Signal lights shine through both front corners of a mobile robot's lower cover. Each corner has a window that needs a coloured, light-passing closure.

- The cover is 3 mm thick. Its inner face at the corner is an upright cylinder of radius 147 mm.
- Seen from the cylinder's axis, the window runs from 5.5° to 83° off straight ahead and is 26 mm high. The other corner is its mirror image.
- A light module 62 mm wide stands behind it, square to the 45° line, with its front 124 mm from the axis.
- The closure must not stand out of the cover, and must keep out splashes of disinfectant.
- The light is cyan.
- Number needed: 120 a year, two for each robot.

The closure goes behind the window, so that nothing stands out and the cover's edge frames it. I use 2 mm cyan acrylic, cut flat by laser and bent hot over a round form. The colour is in the sheet, so wiping can't take it off.

Its outside radius is 147 mm, the same as the cover's inner face, so it beds over its whole margin and can be bonded tight. It is 30 mm high, which gives 2 mm of bond above and below the window. It runs from 2° to 88°, which leaves about 9 mm at the front end and 12 mm at the side.

The lens is symmetrical about its 45° line and about its middle height. One piece therefore fits the left and the right corner, although the windows are mirrored. Its inner face keeps at least 16 mm from the light module, which lets the light spread.

The part in build123d (millimetres):

```python
"""Corner lens."""

from build123d import *

WALL = 3
NOSE_R = 150
LIGHT_H = 26
PANEL_T = 2
ADD = Mode.ADD


def outline(*corners):
    """A sketch through corners (u, v), or (u, v, radius) where they are rounded."""
    with BuildSketch() as sketch:
        with BuildLine():
            Polyline(*[c[:2] for c in corners], close=True)
        make_face()
        for u, v, radius in (c for c in corners if len(c) > 2 and c[2]):
            fillet(sketch.vertices().sort_by_distance((u, v, 0))[0], radius)
    return sketch.face()


def frame(u0, u1, v0, v1, radius=0):
    return outline((u0, v0, radius), (u1, v0, radius), (u1, v1, radius), (u0, v1, radius))


def sector(r0, r1, start, end, z0, z1, mode=ADD):
    revolve(Rot(0, 0, start) * (Plane.XZ * frame(r0, r1, z0, z1)), Axis.Z, end - start, mode=mode)


with BuildPart() as part:
    sector(NOSE_R - WALL - PANEL_T, NOSE_R - WALL, 2, 88, -LIGHT_H / 2 - 2, LIGHT_H / 2 + 2)

result = part.part
```
